Here is the joint between forearm and hand. The part turns with the hand, driven by a servo. Let z run from the servo's horn toward the hand.

- The horn has an 8 mm pilot hole and M2 threads on a 16 mm circle.
- A 3805 bearing (25 × 37 × 10) sits from z 10 to 20 and must also take a pull on the hand. A snap ring for a 25 mm shaft is to hand: groove 24.2, ring 1.2 thick.
- The forearm's shell ends at z 22.
- The palm begins at z 42. Its round spigot, 35.6 across and 11 long, points back to the servo and carries a small board and its screws, 4 mm high. It has pilot holes for 2.9 mm screws on two opposite sides at z 36.
- A flat lead, 7.2 × 1.8, with a servo plug of 9.5 × 3.8 beside it, must get from outside the horn to that board.

Stall torque is 4.1 N m; a knock is 20 N at 170 mm beyond the bearing. Sixty a year.

The lead decides the shape: it must cross from outside to the middle before the bearing. So the hub is hollow, with a 21 mm bore and a side window of 14 × 6 mm between horn and bearing. Plug and lead together are 5.6 mm thick.

Everything else is round, so I turn it from 6061 and mill only the window. Tumbling takes the edges off where the lead rubs. A 2 mm floor takes four M2 screws; at stall each carries 4,100 / 8 / 4 = 128 N. The bearing sits between a 28 mm shoulder and the snap ring, which takes a pull past the servo.

The cuff begins at z 23, 1 mm clear of the forearm, and tapers from 50 to 46 mm. Its 36 mm bore is 15 deep: 11 for the spigot and 4 for the board. Two 3.2 mm holes take the palm's screws. The knock gives less than 5 MPa in the 2 mm wall under the bearing.

The part in CadQuery (millimetres):

```python
"""Wrist hub."""

import cadquery as cq

CLEAR = {2: 2.4, 2.5: 2.9, 3: 3.4, 4: 4.5, 5: 5.5, 6: 6.6, 10: 11}

SMALL_CIRCLE, SMALL_SCREW = 16, 2  # bus servo of XM430 size
HORN_PILOT = 8
B3805 = (25, 37, 10)
SHAFT_PRESS = 0.01
CLIP_GROOVE, CLIP_T, CLIP_PLAY = 24.2, 1.2, 0.1  # SW 25
FOREARM = 130
WRIST = 150
HUB_FLOOR = 2
HUB_BORE = 21
HUB_SEAT = 10
# a lead's way into a hub: it passes a servo plug of 9.5 x 3.8 beside the flat lead
WINDOW_WIDTH, WINDOW_HEIGHT, WINDOW_R, WINDOW_AT, WINDOW_INNER = 14, 6, 2.5, 5, 7
WRIST_HORN = 108
CUFF_D, CUFF_BORE, CUFF_DEPTH, CUFF_SCREW_AT = (50, 46), 36, 15, 36


def hub_nose(size, seat, shoulder):
    """From the pilot that enters the horn to the shoulder behind the bearing."""
    pilot, r = HORN_PILOT / 2 - 0.02, size[0] / 2
    lead, tight = r - 0.03, r + SHAFT_PRESS / 2
    return [(pilot - 0.3, -1.2), (pilot, -0.9), (pilot, 0), (lead - 0.5, 0), (lead, 0.5), (lead, seat - 1), (tight, seat - 0.3), (tight, seat + size[2]), (shoulder / 2, seat + size[2])]


WRIST_L, CUFF_AT = WRIST - WRIST_HORN, FOREARM - WRIST_HORN + 1
WRIST_HUB_SHAPE = [*hub_nose(B3805, HUB_SEAT, 28), (14, CUFF_AT), (CUFF_D[0] / 2 - 0.5, CUFF_AT), (CUFF_D[0] / 2, CUFF_AT + 0.5), (CUFF_D[0] / 2, CUFF_AT + 5), (CUFF_D[1] / 2, CUFF_AT + 7),
                   (CUFF_D[1] / 2, WRIST_L - 1), (CUFF_D[1] / 2 - 1, WRIST_L)]
WRIST_HUB_BORE = [(CUFF_BORE / 2 + 0.5, WRIST_L), (CUFF_BORE / 2, WRIST_L - 0.5), (CUFF_BORE / 2, WRIST_L - CUFF_DEPTH), (HUB_BORE / 2, WRIST_L - CUFF_DEPTH), (HUB_BORE / 2, HUB_FLOOR)]

hub = (
    cq.Workplane("XZ")
    .polyline([(0, -1.2), *WRIST_HUB_SHAPE, *WRIST_HUB_BORE, (0, HUB_FLOOR)])
    .close()
    .revolve(360, (0, 0), (0, 1))
)

# The snap ring in it takes a pull on the link past the servo, into the bearing.
clip_groove = (
    cq.Workplane("XY", origin=(0, 0, HUB_SEAT - CLIP_T - CLIP_PLAY))
    .circle(B3805[0] / 2 + 1)
    .circle(CLIP_GROOVE / 2)
    .extrude(CLIP_T + CLIP_PLAY)
)

lead_window = (
    cq.Workplane("YZ", origin=(WINDOW_INNER, 0, WINDOW_AT))
    .rect(WINDOW_WIDTH, WINDOW_HEIGHT)
    .extrude(15)
    .edges("|X")
    .fillet(WINDOW_R)
)

hub_horn = (
    cq.Workplane("XY")
    .polarArray(SMALL_CIRCLE / 2, 45, 360, 4)
    .circle(CLEAR[SMALL_SCREW] / 2)
    .extrude(HUB_FLOOR)
)

wrist_hub_holes = (
    cq.Workplane("YZ", origin=(0, 0, CUFF_SCREW_AT))
    .circle(3.2 / 2)
    .extrude(CUFF_D[1] / 2, both=True)
)

result = hub.cut(clip_groove).cut(lead_window).cut(hub_horn).cut(wrist_hub_holes)
```
